One frame inside the handle must locate a pipette's volume drive and counter. Heights in mm from its foot, on the plunger axis:

- **0:** an M11 × 0.75 coupling tightens against it. Four handle keys, 3.3 wide and 3 high, enter its rim.
- **11.5 to 14.5:** a plug in the same thread.
- **25.2:** stops the ejector's yoke, bore 14.1.
- **30.5:** stops an 8.3 sprung plunger stop.
- **51.4 to 57.5:** M5 × 0.8 volume screw.
- **57.5:** seats a sleeve, 9.6 across, whose 16.4 flange tops out at 71.7. It lifts 2, no more.
- **82.5:** 11.8 knob shank; the knob's 50 lock teeth start at 85.2.
- **33.7 to 61.6:** counter axles: one 12.5 forward, 2 thick at the lower end and 2.5 at the upper; one 7.9 forward by 5.3 aside, 1 thick.
- **101:** 2 mm lever pin, 11.5 behind, pulling up 31 N. When released, the lever's skirt rests on the frame, 2.4 to 4.7 behind the pin.

Inside, the handle's back has an 11 radius at 82.5. Thumbs ram 40 N. Steam, 121 °C. 10,000 yearly.

Thread, stops, bearings and axle holes are all in one piece, so no joints add up between the volume screw and its counter. PPS with 40% glass stays stiff in the steriliser and holds those positions. Injection moulding forms both threads on cores that unscrew.

- **Foot:** four keyways, 3 mm high, let the barrel reach right through the handle's floor. The coupling then tightens on PPS.
- **Cage:** the sleeve's 16.4 mm flange cannot pass the 12 mm knob bearing. The cage is therefore open at the front, and the sleeve tilts in. A ledge 2 mm above the flange ends its lift.
- **Lock ring:** 50 gaps, in a ring 1.7 mm high that the 2 mm lift clears. One tooth is 0.8 / 50 = 0.016 mm of screw travel.
- **Counter:** two shelves, 1.8 mm thick, carry both axles.
- **Top:** the bearing's rim reaches 10.9 mm back, so the handle steadies it with 0.1 mm of play. The lever's post stands on it.

The part in CadQuery (millimetres):

```python
"""Chassis."""

from math import acos, cos, pi, radians, sin, tan
import cadquery as cq

DRAFT = 0.6
SLOPE = tan(radians(DRAFT))
SCREW_D = 5
STROKE_MAX = 16.4
LIFT = 2
ROOM_ROWS = [  # height, back, front, half width
    (3, 10.1, 12.4, 10.1), (20, 10.3, 16.5, 10.3), (32, 10.45, 18.75, 10.45), (45, 10.6, 19.7, 10.6), (86, 11.05, 20.7, 11.05),
    (93, 13, 20.9, 11.2), (97.5, 16, 21, 11.3), (102, 18.8, 21.1, 11.4), (114, 19, 21.3, 11.6)]
HANDLE_FLOOR = ROOM_ROWS[0][0]
PIVOT = (-11.5, 0, 101)
YOKE_Z = 23.2
YOKE_T = 2
COUPLING_D = 11
BARREL_D, KEY_W = 13.6, 3.5
PLUG_TOP = 14.5
STOP_Z = 30.5
ROD_COLLAR_T = 1.5
NOSE_L = 3
NUT_Z, NUT_TOP = STOP_Z + STROKE_MAX + ROD_COLLAR_T + NOSE_L, 57.5
CUP_TOP = 62
WAIST_R = 4.8
SLEEVE_H = 14.2
BEARING_Z, BEARING_T, BEARING_D, CAGE_R, CAGE_X = 82.5, 2.5, 12, 8.4, -2.4
KNOB_Z = NUT_TOP + SLEEVE_H
LOCK_TEETH, LOCK_R, LOCK_DEPTH, LOCK_H = 50, 6.9, 0.45, 1.7  # a tooth is 0.2 microlitres
POST_EYE = 2.05
MODULE = 0.5
DRIVE_TEETH = 30
WHEEL_TEETH = 20
PINION_TEETH = 8
COUNTER = cq.Vector(12.5, 0, 0)
DRIVE_CENTRES, CARRY_CENTRES = MODULE * (DRIVE_TEETH + PINION_TEETH) / 2, MODULE * (WHEEL_TEETH + PINION_TEETH) / 2
DRIVE_ANGLE = acos((COUNTER.x ** 2 + DRIVE_CENTRES ** 2 - CARRY_CENTRES ** 2) / (2 * COUNTER.x * DRIVE_CENTRES))
PINIONS = cq.Vector(DRIVE_CENTRES * cos(DRIVE_ANGLE), DRIVE_CENTRES * sin(DRIVE_ANGLE), 0)
READING = [0, 0, 4, 0]  # tenths first; that wheel bears 0, 2, 4, 6, 8 twice
WHEEL_Z = 35.5
WHEEL_H = 6
SHELF_Z, SHELF_T = WHEEL_Z + len(READING) * WHEEL_H + 0.25, 1.8
CLUTCH_Z = SHELF_Z + SHELF_T + 0.05
GEAR_Z = 64.4
GEAR_H = 5.5
IDLER_H = GEAR_Z + GEAR_H - CLUTCH_Z
SWITCH_X = 18
AXLE_Z = WHEEL_Z - SHELF_T
AXLE_STEPS = [(2, 8), (2.5, 28.3), (3, 40.8), (4.8, 41.8)]  # diameter, up to
PINION_STEPS = [(1, CLUTCH_Z - AXLE_Z), (1.3, CLUTCH_Z + IDLER_H + 0.1 - AXLE_Z), (2, CLUTCH_Z + IDLER_H + 0.7 - AXLE_Z)]
AXLE_HOLES = [
    (COUNTER, AXLE_Z, AXLE_STEPS[0][0] + 0.1), (PINIONS, AXLE_Z, PINION_STEPS[0][0] + 0.05),
    (COUNTER, SHELF_Z, AXLE_STEPS[1][0] + 0.1), (PINIONS, SHELF_Z, PINION_STEPS[0][0] - 0.01)]


def turned(*points):
    """Revolves an outline of (radius, height) about z."""
    return cq.Workplane("XZ").polyline(points).close().revolve(360, (0, 0, 0), (0, 1, 0))


def across(*points, width=60, plane="XZ", origin=(0, 0, 0)):
    """Extrudes an outline to both sides of its plane."""
    return cq.Workplane(plane, origin=origin).polyline(points).close().extrude(width / 2, both=True)


def oval(z, back, front, half, fullness=(2, 2.5)):
    """An egg-shaped section about the z axis; fullness 2 is an ellipse."""
    points = []
    for k in range(24):
        c, s = cos(k * pi / 12), sin(k * pi / 12)
        reach, n = (front, fullness[1]) if c < 0 else (back, fullness[0])
        r = (abs(c) ** n + abs(s) ** n) ** (-1 / n)
        points.append(cq.Vector(-reach * r * c, -half * r * s, z))
    return cq.Wire.assembleEdges([cq.Edge.makeSpline(points, periodic=True, parameters=list(range(25)))])


def serration(teeth, tip, depth, land):
    """Straight-flanked teeth with a gap on +x; land: the share of a pitch that is flat at tip and root."""
    tooth = [(tip - depth, -land), (tip - depth, land), (tip, 1 - land), (tip, 1 + land)]
    return [(r * cos((2 * k + at) * pi / teeth), r * sin((2 * k + at) * pi / teeth)) for k in range(teeth) for r, at in tooth]


def lock_teeth(grow=0):
    return serration(LOCK_TEETH, LOCK_R + grow, LOCK_DEPTH, 0.1)


def handle_room(grow=0):
    return cq.Solid.makeLoft([oval(z - grow / 2, back + grow, front + grow, half + grow) for z, back, front, half in ROOM_ROWS], True)


def foot_keys():
    """The handle's floor has four keys. The chassis reaches through between them, so that the coupling tightens on it alone."""
    return cq.Workplane("XY").polarArray(BARREL_D / 2, 45, 360, 4).rect(4, KEY_W).extrude(HANDLE_FLOOR)


def chassis_bore():
    """From below: coupling thread, spring chamber, way of the collar, fixed thread, the sleeve's cup, the knob's bearing."""
    r = COUPLING_D / 2
    return turned(
        (0, -15), (r + 0.25, -15), (r + 0.05, HANDLE_FLOOR - 0.5), (r, HANDLE_FLOOR - 0.3), (r, PLUG_TOP), (4.5, PLUG_TOP), (4.33, STOP_Z), (3.5, STOP_Z), (3.28, NUT_Z),
        (SCREW_D / 2, NUT_Z), (SCREW_D / 2, NUT_TOP), (WAIST_R + 0.05, NUT_TOP), (WAIST_R + 0.09, CUP_TOP),
        (BEARING_D / 2, BEARING_Z), (BEARING_D / 2, 120), (0, 120))


top, barrel, yoke, front = BEARING_Z + BEARING_T, BARREL_D / 2, YOKE_Z + YOKE_T, SWITCH_X - 0.1
shelves = [(AXLE_Z, [(0, -4.5), (COUNTER.x + 3, -2.5), (COUNTER.x + 3, 2.5), (PINIONS.x + 1.3, 6.9), (0, 7.05)]),
           (SHELF_Z, [(CAGE_X, -7.5), (front, -7.3), (front, 7.3), (CAGE_X, 7.5)])]

chassis = turned(
    (0, SHELF_Z), (10.1, SHELF_Z + 0.5), (10.1, BEARING_Z - 2), (10.9, BEARING_Z), (10.9, top), (0, top), (0, BEARING_Z),
    (CAGE_R, BEARING_Z), (CAGE_R, CUP_TOP), (0, CUP_TOP))
chassis = chassis.cut(cq.Workplane("YZ", origin=(CAGE_X, 0, 0)).rect(60, 300).extrude(60))  # the cage is open to the front
chassis = chassis.union(  # this ledge ends the knob's lift
    cq.Workplane("XY", origin=(-CAGE_R, 0, KNOB_Z + LIFT))
    .box(1.9, 8, BEARING_Z - KNOB_Z - LIFT, centered=(True, True, False)))
chassis = chassis.union(
    cq.Workplane("XY", origin=(0, 0, BEARING_Z))
    .moveTo(0, -CAGE_R).threePointArc((CAGE_R, 0), (0, CAGE_R))
    .lineTo(CAGE_X, CAGE_R + 0.05).lineTo(CAGE_X, -CAGE_R - 0.05).close()
    .extrude(BEARING_T))
chassis = chassis.union(  # toothed ring of the volume lock
    cq.Workplane("XY", origin=(0, 0, top))
    .circle(CAGE_R - 0.2).polyline(lock_teeth(0.08)).close()
    .extrude(LOCK_H))
chassis = chassis.union(turned(
    (0, 0), (barrel, 0), (barrel, yoke), (7.8, yoke), (7.8, yoke + 1.5), (6.2, yoke + 2), (6.2, STOP_Z + 1.5),
    (5.1, STOP_Z + 2.5), (5.1, NUT_TOP - 2.5), (6.2, NUT_TOP - 1), (6.2, CUP_TOP), (0, CUP_TOP)))
chassis = chassis.union(
    cq.Workplane("XY", origin=(CAGE_X / 2, 0, SHELF_Z))
    .box(-CAGE_X, 12.5, CUP_TOP - SHELF_Z, centered=(True, True, False)))
chassis = chassis.cut(foot_keys())

room = cq.Workplane(obj=handle_room(-0.1))
for z, outline in shelves:  # the counter's; the upper one steadies the chassis against the handle's front
    x = outline[0][0]
    shelf = (
        cq.Workplane(cq.Plane((x, 0, z + SHELF_T / 2), (0, 1, 0), (1, 0, 0)))
        .rect(20, SHELF_T + 2 * (COUNTER.x - 3 - x) * SLOPE)
        .extrude(25, taper=DRAFT)
        .intersect(across(*outline, width=200, plane="XY"))
        .intersect(room))
    chassis = chassis.union(shelf)

# post of the ejector lever, with a heel under its skirt
foot = top - PIVOT[2]
post = across(
    (1.1, foot), (4, foot), (3.85, -4), (1.8, 1.5), (0, 2.5), (-1.8, 1.8), (-2.4, -1.85), (-4.7, 0.13), (-4.8, -2),
    (-3.2, -4.3), (1.1, -8), origin=PIVOT)
post = post.intersect(across((-3, top), (3, top), (2, top + 20), (-2, top + 20), plane="YZ"))
chassis = chassis.union(post)

chassis = chassis.cut(chassis_bore())
for at, z, d in AXLE_HOLES:
    chassis = chassis.cut(
        cq.Workplane("XY", origin=(at.x, at.y, z - SHELF_T / 2)).circle(d / 2).extrude(2 * SHELF_T))
chassis = chassis.cut(cq.Workplane("XZ", origin=PIVOT).circle(POST_EYE / 2).extrude(15, both=True))

result = chassis
```
